This part keeps a drone's battery from sliding forward when the parachute opens: 215 N, through a foam pad 60 wide and 52 high. It must lift out by hand, without tools, because the camera leaves through the same space. Yearly need: 100.

Measure from the middle of the battery floor's top face. The floor is 2 mm thick and has two slots at x ±18, 10.2 mm wide and 3 mm deep, open at its front edge. Directly ahead stands a bulkhead with a window 64 mm wide, open from 26 mm above the floor upwards. Below that its window is 44 mm wide. Between bulkhead and pad there are 3 mm. Hoses and cables pass at x ±40 and beyond. The battery is 66 mm high on a 3 mm mat. A hatch closes the bay about 96 mm above the floor, and is always shut in flight. The ledge it lies on leaves an opening 73 mm wide over the gate, which widens aft to 78 mm from 33 mm behind the bulkhead. The battery comes out before gate and camera.

The gate is a flat plate that leans on the bulkhead, so it needs no fastener of its own. I cut it by laser from 3 mm birch plywood, which fills the space between bulkhead and pad.

It is 75 mm wide: that laps the 64 mm window by 5.5 mm on each side and stays clear of the cables at x ±40. Across the window 215 N bends it with 215 × 64 / 8 = 1720 N mm. Over its 66 mm height that gives 17 MPa. Birch plywood of three plies carries about 60 MPa along its face grain, but only about 10 MPa across it, so the face grain must run across the bay, along the 75 mm.

Two 10 mm tabs stand 2 mm deep in the floor's slots. A 24 mm tongue rises to 0.5 mm under the hatch, so with the hatch shut the tabs cannot leave their slots. A 16 mm hole in the tongue takes a finger to pull the gate out. It does not come straight up, because its 75 mm catch under the hatch's ledge, where the opening is 73 mm wide. With the battery out, lift it 6 mm, draw it 36 mm aft, and lift it out there through the 78 mm.

CAD program (build123d, mm):

```python
"""Battery gate. Stops the pack ahead, across the front bulkhead's window. It stands in the floor, the hatch keeps it there, and it lifts out for the camera.
Drawn flat: x runs across the bay, y is up, and z runs through the thickness. The floor's top face lies at y = -27."""

import functools
import math
from bisect import bisect
from build123d import *

UP, DOWN = 1, -1
STATIONS = (0.02, 0.08, 0.18, 0.32, 0.5, 0.7, 0.87)
BODY_LINES = [
    (0, 15, 612, (18, 41.5, 63, 71.5, 61, 39, 17.5), (13, 25, 34, 39, 37, 29, 17.5)),
    (30, 25, 612, (16, 36.5, 57, 65.5, 57, 37.5, 17), (12, 23.5, 32.5, 37.5, 36, 29, 17.5)),
    (60, 51, 609, (12, 27, 42, 51, 49.5, 33.5, 15), (9.5, 19, 28, 33, 33, 29, 17.5)),
    (100, 101, 600, (9, 19.5, 30, 37.5, 38, 27, 12), (7.5, 14.5, 21, 26.5, 31, 29, 18.5)),
    (150, 158, 591, (8, 16.5, 24, 28, 27, 19, 9), (6.5, 12.5, 18, 22, 27.5, 26.5, 17)),
    (222, 213, 578, (7.5, 15, 20.5, 22, 19.5, 13.5, 7), (6.5, 12, 16.5, 18.5, 17, 12, 6)),
]  # the belly stays full under the parachute bay
ROOT_X, POD_END = BODY_LINES[-1][0], BODY_LINES[0][2]
POD_RISE = [(370, 0), (420, 2.5), (480, 16), (540, 35.5), (580, 49), (POD_END, 58.5)]  # y, height of the motor pod over the spine
POD_WIDTH, POD_FULLNESS = 32, 2.8
WING_LINES = [(ROOT_X, 213, 0, 578, 0, 1), (492, 350, 1, 591, 2, 0.66), (1078, 648, 6, 794, 15, 0.4)]
KINK_X = WING_LINES[1][0]
SKIN = 0.8
SEAM = 0.08  # half of the bond line between two skins
HATCH_T = 1.5
PLY, THICK_PLY = 2, 3
FLOOR_Z = -27
BATTERY = (66, 146, 66)
BATTERY_Y = 259
BATTERY_PAD = (60, 52, 3)
STOP_T = 5
GATE_W = 75
GATE_TABS = (18, 10)


def curve(knots, values, start=None, end=None):
    """The cubic spline through values, as a function; start and end are its slopes there, or None for a free end."""
    n, h = len(knots) - 1, [b - a for a, b in zip(knots, knots[1:])]
    rate = [(b - a) / d for a, b, d in zip(values, values[1:], h)]
    rows = [[0, 2, 1, 3 * rate[0]] if start is None else [0, 1, 0, start]]
    rows += [[h[i], 2 * (h[i - 1] + h[i]), h[i - 1], 3 * (h[i] * rate[i - 1] + h[i - 1] * rate[i])] for i in range(1, n)]
    rows += [[1, 2, 0, 3 * rate[-1]] if end is None else [0, 1, 0, end]]
    for above, row in zip(rows, rows[1:]):
        f = row[0] / above[1]
        row[1], row[3] = row[1] - f * above[2], row[3] - f * above[3]
    slope = [0] * (n + 2)
    for i in range(n, -1, -1):
        slope[i] = (rows[i][3] - rows[i][2] * slope[i + 1]) / rows[i][1]

    def value(at):
        i = min(max(bisect(knots, at) - 1, 0), n - 1)
        t = (at - knots[i]) / h[i]
        return values[i] + h[i] * t * (slope[i] + t * (3 * rate[i] - 2 * slope[i] - slope[i + 1] + t * (slope[i] + slope[i + 1] - 2 * rate[i])))

    return value


def across(column, end=None):
    return curve([row[0] for row in BODY_LINES], [column(row) for row in BODY_LINES], 0, end)


SWEEP = (WING_LINES[1][1] - WING_LINES[0][1]) / (KINK_X - ROOT_X)
BODY_FRONT, BODY_REAR = across(lambda row: row[1], SWEEP), across(lambda row: row[2])
BODY_HEIGHTS = {side: [across(lambda row: row[3 if side == UP else 4][k]) for k in range(len(STATIONS))] for side in (UP, DOWN)}
POD = curve(*zip(*POD_RISE), 0)


@functools.cache
def aerofoil(x, side):
    """Leading edge, trailing edge (y, z each) and half thickness over the root of the chord fraction, at x."""
    if x <= ROOT_X:
        edges, heights = (BODY_FRONT(x), 0, BODY_REAR(x), 0), [h(x) for h in BODY_HEIGHTS[side]]
    else:
        a, b = WING_LINES[:2] if x <= KINK_X else WING_LINES[1:]
        *edges, size = (u + (v - u) * (x - a[0]) / (b[0] - a[0]) for u, v in zip(a[1:], b[1:]))
        heights = [size * h for h in BODY_LINES[-1][3 if side == UP else 4]]
    return *edges, curve([0, *map(math.sqrt, STATIONS), 1], [SEAM, *heights, SEAM + SKIN])


def surface(x, t, side):
    """The outside at x, where t runs from 0 at the leading edge to 1 at the trailing edge."""
    y0, z0, y1, z1, half = aerofoil(abs(x), side)
    y = y0 + (y1 - y0) * t * t
    pod = POD(y) * math.exp(-abs(x / POD_WIDTH) ** POD_FULLNESS) if side == UP and y > POD_RISE[0][0] else 0
    return Vector(x, y, z0 + (z1 - z0) * t * t + side * half(t) + pod)


def inward(x, t, side, depth):
    """The point that lies depth under the outside."""
    span, chord = surface(x + 0.01, t, side) - surface(x - 0.01, t, side), surface(x, t + 1e-4, side) - surface(x, t - 1e-4, side)
    return surface(x, t, side) - span.cross(chord).normalized() * side * depth


def height(x, y, side=UP, depth=0.0):
    """z of the outside over (x, y), or of the surface that lies depth under it."""
    u, v = x, y
    for _ in range(6 if depth else 1):
        y0, _, y1, _, _ = aerofoil(abs(u), side)
        point = inward(u, math.sqrt(max(v - y0, 0) / (y1 - y0)), side, depth)
        u, v = u + x - point.X, v + y - point.Y
    return point.Z


GATE_Y, STOP_Y = (BATTERY_Y + s * (BATTERY[1] / 2 + BATTERY_PAD[2] + t / 2) for s, t in ((-1, THICK_PLY), (1, STOP_T)))


def floor_tabs(z=FLOOR_Z):
    with BuildSketch(mode=Mode.PRIVATE) as tabs:
        with Locations(*[(s * GATE_TABS[0], z) for s in (-1, 1)]):
            Rectangle(GATE_TABS[1], 2 * PLY)
    return tabs.sketch


top = height(9, GATE_Y, UP, HATCH_T + 0.5)
with BuildPart() as part:
    with BuildSketch():
        with Locations((0, FLOOR_Z)):
            Rectangle(GATE_W, BATTERY[2], align=(Align.CENTER, Align.MIN))
            RectangleRounded(24, round(top - FLOOR_Z, 1), 4, align=(Align.CENTER, Align.MIN))
        add(floor_tabs())
        with Locations((0, round(top) - 13)):
            Circle(8, mode=Mode.SUBTRACT)  # for a finger
    extrude(amount=THICK_PLY / 2, both=True)

result = part.part
```
